Five sensor cables, each 5.2 mm thick, run along the back of a bearing stand and up into a junction box. They need something to be tied to below the box.

- The place is a bay between two steel ribs, 652 mm apart, which stand 102 mm out from the stand's wall.
- A horizontal steel shelf closes the bay below. An oil manifold hangs 64 mm above this shelf.
- The cables enter the box from below, 40 mm out from the wall.
- The cables arrive at different points, so ties must be possible anywhere along the bay, and must pass right round the support.
- It must survive a fitter's pull of 200 N in the middle.
- Damp air, up to 40 °C, with some oil.
- 30 a year.

Ties at any point along the bay call for a plain bar, not a row of clips. I saw a 12 mm round bar of S235 to 652 mm and weld its ends to the two ribs. A round bar has no edges that could cut a cable or a tie.

With both ends welded, a pull of 200 N in the middle bends it with 200 × 652 / 8 = 16,300 N mm. Divided by the bar's 170 mm³, that is 96 MPa, well below yield.

The bar's axis lies 27.5 mm from the wall and 12 mm above the shelf. This leaves 21.5 mm behind the bar and 6 mm under it, so a tie can be threaded round. A cable tied to its outer side runs 36 mm from the wall, nearly in line with the entries at 40 mm. The bar is painted together with the stand.

The part in CadQuery (millimetres):

```python
"""Tie rail."""

import cadquery as cq

RIB_T = 20
STAND_RIB_X = (466, 652, 1324, 1478)
LEAD_RAIL_D = 12
TIE_RAIL_L = STAND_RIB_X[2] - STAND_RIB_X[1] - RIB_T

d = LEAD_RAIL_D
t = TIE_RAIL_L

result = cq.Workplane("XY").circle(d / 2).extrude(t)
```
